Instruments stand in small dry turrets on the back of an underwater robot. This cap closes one turret. All heights are from the rim of the metal cup below it.

- The cup has an M50x1.5 internal thread from 17.5 to 8 below the rim, then a 52 mm seal bore up to the rim. The rim is 62 across.
- The seal is a 48 × 2 O-ring.
- The instrument is 38 across and stands 9 above the rim.
- One turret holds a compass, so the cap must be non-magnetic. Another holds a sound beacon, so it must pass sound. In that turret, silicone gel fills the cap round and over the beacon.
- Outside pressure is 1.5 bar, in sea water.
- It is opened for service by unscrewing.
- Two go on each robot: 40 a year.

Acetal is non-magnetic, stands sea water and cuts a clean thread. Every feature is round, so the cap is turned from bar, and two holes are then drilled in its side.

A 42 mm hollow leaves 2 mm around the instrument, and its ceiling stands 11 mm above the rim, 2 mm over the top. Over the beacon the gel must fill this gap without bubbles, since air would stop the sound. The roof is 4 mm thick. As a freely supported disc at 1.5 bar it sees 1.24 × 0.15 × (21 / 4)² = 5 MPa, which is low for acetal.

The O-ring groove is cut to 48.8 mm in a 51.7 mm land. In the 52 mm bore that leaves 1.6 mm for the 2 mm cord, a squeeze of 20 percent. The thread lies below the seal, on the dry side.

The land has 0.3 mm of play in the bore. Acetal grows about 0.2 percent when wet, which is 0.1 mm here, and 20 K of warming adds 52 × 0.000087 × 20 = 0.09 mm more than the aluminium cup grows. With only 0.1 mm of play the cap could jam; 0.3 mm still leaves 0.11 mm. The thread grows about as much, so it is cut 0.2 mm under size on its diameter.

The head is 64 mm across, so it covers the rim and stops the cap at its depth. A 7 mm radius rounds its top edge. That leaves 8 mm of smooth, straight side, too little for a wet hand to unscrew a tight cap. So it has two holes for a pin spanner, 4 mm across and 5 mm deep, opposite each other in that side and 4 mm above the rim. They leave 6 mm of wall outside the hollow.

The part in OpenSCAD (millimetres):

```openscad
// Turret cap.

$fn = 96;

CAP_D = 64;
CAP_HEIGHT = 15;
CAP_SEAL = 52;
CAP_THREAD = 50;
CAP_THREAD_SPAN = [-16.5, -9.5];
CAP_HOLLOW = 42;
CAP_ROOF = 4;
SEAL_PLAY = 0.3;  // acetal grows more than the aluminium cup when wet and warm
THREAD_PLAY = 0.2;
SPANNER_HOLE_D = 4;
SPANNER_HOLE_DEPTH = 5;
SPANNER_HOLE_Z = 4;

CAP_FILLET = 7;
THREAD_CHAMFER = 1;
RELIEF_D = CAP_THREAD - 2.4;
RELIEF_WIDTH = 2.5;
GROOVE_ROOT = CAP_SEAL - 3.2;
GROOVE_Z = -3.5;
GROOVE_WIDTH = 2.7;

low = CAP_THREAD_SPAN[0];
high = CAP_THREAD_SPAN[1];
land = CAP_SEAL - SEAL_PLAY;
crest = CAP_THREAD - THREAD_PLAY;

module outline() {
    polygon(concat(
        [
            // hollow
            [0, CAP_HEIGHT - CAP_ROOF],
            [CAP_HOLLOW / 2, CAP_HEIGHT - CAP_ROOF],
            [CAP_HOLLOW / 2, low],
            // thread and its relief
            [crest / 2 - THREAD_CHAMFER, low],
            [crest / 2, low + THREAD_CHAMFER],
            [crest / 2, high],
            [RELIEF_D / 2, high],
            [RELIEF_D / 2, high + RELIEF_WIDTH],
            // land with the seal groove
            [land / 2, high + RELIEF_WIDTH],
            [land / 2, GROOVE_Z - GROOVE_WIDTH / 2],
            [GROOVE_ROOT / 2, GROOVE_Z - GROOVE_WIDTH / 2],
            [GROOVE_ROOT / 2, GROOVE_Z + GROOVE_WIDTH / 2],
            [land / 2, GROOVE_Z + GROOVE_WIDTH / 2],
            [land / 2, 0],
            [CAP_D / 2, 0]
        ],
        // rounded top edge
        [for (a = [0 : 5 : 90])
            [CAP_D / 2 - CAP_FILLET + CAP_FILLET * cos(a),
             CAP_HEIGHT - CAP_FILLET + CAP_FILLET * sin(a)]],
        [[0, CAP_HEIGHT]]
    ));
}

difference() {
    rotate_extrude() outline();

    // for a pin spanner
    for (side = [-1, 1])
        translate([0, 0, SPANNER_HOLE_Z])
            rotate([side * 90, 0, 0])
                translate([0, 0, CAP_D / 2 - SPANNER_HOLE_DEPTH])
                    cylinder(d = SPANNER_HOLE_D, h = SPANNER_HOLE_DEPTH + 1);
}
```
